The head of a servo's main gear pin needs a firm seat in the plastic top housing. Design that seat as an insert.

Zero is the plane where the gear below must stop, and up is into the housing. The housing offers a round boss, 5.7 mm across, whose face is at 0.1 mm. It can be bored up to 2.4 mm above zero. The pin is a hardened 2 mm dowel, tolerance m6, and its tip reaches 1.75 mm. It does not turn, but it must slide in blind at assembly and then have almost no side play, as play here shows at the servo's arm.

A stall pushes the pin's head sideways with about 200 N, either way. The gear's end may rub on the insert, in grease. 100,000 a year.

200 N on a 2 mm pin over 1.75 mm is 57 MPa. Glass-filled plastic would creep under that, so a metal bush spreads the load. I turn it from free-cutting C360 brass, which reams cleanly and is kind to the gear that rubs on it.

It is 3.5 mm across and 2 mm long. That leaves about 1.1 mm of plastic round it in the boss. The outside is knurled to grip the housing, which is bored 3.46 mm across, up to 2 mm above zero, with a 0.3 mm bevel at its mouth. Between that bevel and the bush's upper one, 1.45 mm of the length bears, which lowers the pressure on the plastic to about 39 MPa.

The lower end sits at zero, 0.1 mm proud of the boss, so the gear meets brass and never the plastic.

The bore must measure 2.01 mm once the bush is in the housing. An m6 dowel is 2.002 to 2.008 mm, so it then slides in with less than 0.01 mm of play. But the 0.04 mm press closes the bore by about 0.002 mm, which is all the room that the largest dowel would have in a bore reamed to 2.01 mm. So I draw the bore at 2.012 mm, and it is reamed to that before pressing. All edges have a 0.15 mm bevel: outside to start the press, inside to catch the pin. Both ends are alike, so the bush can go in either way.

The model, in FreeCAD:

```python
"""Centre bush."""

import FreeCAD as App
import Part
from FreeCAD import Vector

CENTRE_PIN_D = 2
PIN_SNUG = 0.01
CLOSURE = 0.002  # the bore is reamed so much wider, as the press into the housing closes it
BUSH_D = 3.5
BUSH_L = 2
BREAK = 0.15

bore = CENTRE_PIN_D + PIN_SNUG + CLOSURE

part = Part.makeCylinder(BUSH_D / 2, BUSH_L)  # knurled to grip the case, drawn plain
part = part.cut(Part.makeCylinder(bore / 2, BUSH_L + 2, Vector(0, 0, -1)))
part = part.makeChamfer(BREAK, [e for e in part.Edges if isinstance(e.Curve, Part.Circle)])

result = part
Part.show(result)
```
